Used tips must leave a 96-channel pipettor without being touched. This part pushes them off.

Datum: centre of the 8 x 12 grid, 9 mm pitch, on the nozzle plate's underside, where the part rests. The nozzles stick out 15 mm below it and are at most 5.55 mm thick. The tips' collars are 6.4 mm outside. Their mouths sit 8.6 mm below the datum, or 8.0 mm if pressed on hard, and must not touch the part at rest. A tip is free after 2.2 mm of push.

Four 3.5 mm rods at x ±45, y ±18 end at the datum. They push the part down 6 mm, and springs lift it back. Each rod has an M2 thread in its lower end. The part must come off from below so that the nozzles can be changed.

A tip resists with up to 5 N, so all 96 starting together would need 480 N. Keep that peak down. Drips and 70% ethanol reach it. 200 a year.

Breaking 96 tips loose at once would take 480 N, so the underside is stepped. The plate is 7.5 mm thick over the two middle columns and 0.3 mm thinner for each further pair, down to 6.0 mm at the ends. Two columns break loose at a time, which takes 16 x 5 = 80 N on top of the drag of those already sliding.

The travel allows for it. The middle tips wait 1.1 mm for the plate and the outermost 2.6 mm. Those are then pushed 3.4 mm, against the 2.2 mm they need. With tips pressed on hard, 0.5 mm of air still remains in the middle.

The holes are 5.9 mm. They clear the nozzles by about 0.18 mm all round and catch 0.25 mm of the collar's rim.

Stepped faces and 96 holes suit milling from 6061-T6 flat bar, anodised black. At 110 x 74 mm, the plate has 2.5 mm of metal outside the outer holes.

Four M2 screws from below hold it to the rods, their heads sunk so that 3.5 mm of plate is clamped. Undoing them frees the way to the nozzles.

The part in FreeCAD (millimetres):

```python
"""Stripper. Its origin lies on its top; the underside rises in steps from the middle outward."""

import FreeCAD as App
import Part
from FreeCAD import Vector

CLEAR = {2: 2.4, 2.5: 2.9, 3: 3.4, 4: 4.5, 5: 5.5}
SINK = {2: 4.2, 2.5: 5, 3: 6, 4: 7.5, 5: 9}
SIDES = (-1, 1)


def pairs(x, *ys):
    """Places to the left and right of the middle."""
    return [(s * x, y) for y in ys for s in SIDES]


def row(pitch, count, middle=0):
    return [middle + pitch * (k - (count - 1) / 2) for k in range(count)]


GRID, COLUMNS, ROWS = 9, 12, 8  # pitch 9, wells 96
CHANNELS = [(x, y) for y in row(GRID, ROWS) for x in row(GRID, COLUMNS)]
MAT_L = 110
MAT_R = 4
STRIPPER_W, STRIPPER_T, STRIPPER_STEP, STRIPPER_HOLE = 74, 7.5, 0.3, 5.9  # the steps start two columns of tips at a time
STRIPPER_GRIP = 3.5  # four screws from below hold it to its rods, so the nozzles come off with the head in place
PUSH_RODS = pairs(5 * GRID, -2 * GRID, 2 * GRID)


def drill(shape, places, d, z, deep):
    """Holes from the level z upward."""
    return shape.cut([Part.makeCylinder(d / 2, deep, Vector(x, y, z)) for x, y in places])


def counterbore(shape, places, m, z, sink, through):
    shape = drill(shape, places, CLEAR[m], z, through)
    return drill(shape, places, SINK[m], z, sink)


def box(w, y0, y1, z0, z1, x=0):
    return Part.makeBox(w, y1 - y0, z1 - z0, Vector(x - w / 2, y0, z0))


steps = []
for step in range(COLUMNS // 2):
    width = 2 * GRID * (step + 1) if step < COLUMNS // 2 - 1 else MAT_L
    steps.append(box(width, -STRIPPER_W / 2, STRIPPER_W / 2, STRIPPER_STEP * step - STRIPPER_T, 0))
plate = steps[0].multiFuse(steps[1:]).removeSplitter()

corners = [
    e for e in plate.Edges
    if e.BoundBox.ZLength > 1 and e.BoundBox.YLength < 0.01 and abs(abs(e.CenterOfMass.x) - MAT_L / 2) < 0.01
]
plate = plate.makeFillet(MAT_R, corners)

plate = drill(plate, CHANNELS, STRIPPER_HOLE, -STRIPPER_T, STRIPPER_T)
plate = counterbore(plate, PUSH_RODS, 2, -STRIPPER_T, STRIPPER_T - STRIPPER_GRIP, STRIPPER_T)

result = plate
Part.show(result)
```
